- Closes the rear of a robot's base and carries its sockets. Seen from outside, datum at the plate's middle, x to the left, y down.
- Base: flat face round a 200 × 96 mm window, with a rubber gasket. M6 threads at x −112, 0 and 112, y ±58. Room 260 × 148 mm.
- Power socket at (−45, 20): body 85 × 34 mm; M4 screws at ±51.5, ±16 from its middle.
- Two signal sockets at (−18, −26) and (−54, −26): bodies Ø19.5, M3 screws at ±10, ±10.
- Air fitting, M12, at (−85, −26).
- Earth connection, M6, at (1, −38).
- Behind, a circuit board centred at (52, 0), 10 mm clear, with M3 holes at ±37, ±37.
- IP54; plugs are pulled by hand.
- 300 a year.

One flat plate can carry everything if its holes are accurate, and laser cutting gives that. I use S235, 5 mm thick. It conducts, so the earth stud and the board's pillars are bonded through it. It is also thick enough to be tapped: an M4 thread gets seven turns and an M3 ten, so the sockets need no nuts inside the base.

The outline is 244 × 136 mm with 6 mm corners. It covers the window by 22 mm at the sides and 20 mm above and below, which gives the gasket its land. Six 6.6 mm holes spread the pressure.

The power socket gets an 86 × 35 mm opening, the signal sockets 20 mm holes and the air fitting 12.5 mm. The stud's hole is 6 mm and the four pillars' holes 4.2 mm, for pressing in. After tapping, the plate is tumbled to take off burrs, then powder-coated with its holes masked.

The part in OpenSCAD (millimetres):

```openscad
// Connector plate.

$fn = 96;

CLEAR_M6 = 6.6;
EPS = 0.01;

function grid(us, vs) = [for (u = us, v = vs) [u, v]];
function both(size) = [-size, size];
function moved(points, by) = [for (p = points) p + by];

PANEL = [244, 136];
PANEL_R = 6;
PANEL_T = 5;
PANEL_SCREWS = grid([-112, 0, 112], both(58));
POWER_SOCKET = [-45, 20];
SIGNAL_SOCKETS = [[-18, -26], [-54, -26]];
AIR_SOCKET = [-85, -26];
PANEL_EARTH = [1, -38];
SIGNAL_SCREWS = grid(both(10), both(10));  // M23 square flange
POWER_CUTOUT = [86, 35];  // heavy-duty bulkhead housing, size 16B
POWER_CUTOUT_R = 2;
POWER_SCREWS = grid(both(51.5), both(16));
BOARD_AT = [52, 0];
BOARD_HOLES = grid(both(37), both(37));

module rounded_rectangle(size, r) {
    offset(r = r)
        square(size - 2 * [r, r], center = true);
}

module drill(points, d) {
    for (p = points)
        translate([p.x, p.y, -EPS])
            cylinder(d = d, h = PANEL_T + 2 * EPS);
}

module pierce(points, d) {
    for (p = points)
        translate(p)
            circle(d = d);
}

module connector_plate_blank() {
    difference() {
        rounded_rectangle(PANEL, PANEL_R);
        pierce(PANEL_SCREWS, CLEAR_M6);
        pierce(SIGNAL_SOCKETS, 20);
        pierce([AIR_SOCKET], 12.5);
        translate(POWER_SOCKET)
            rounded_rectangle(POWER_CUTOUT, POWER_CUTOUT_R);
    }
}

difference() {
    linear_extrude(PANEL_T)
        connector_plate_blank();

    // power socket, M4
    drill(moved(POWER_SCREWS, POWER_SOCKET), 4);

    // signal socket, M3
    for (at = SIGNAL_SOCKETS)
        drill(moved(SIGNAL_SCREWS, at), 3);

    // earth stud
    drill([PANEL_EARTH], 6);

    // standoffs
    drill(moved(BOARD_HOLES, BOARD_AT), 4.2);
}
```
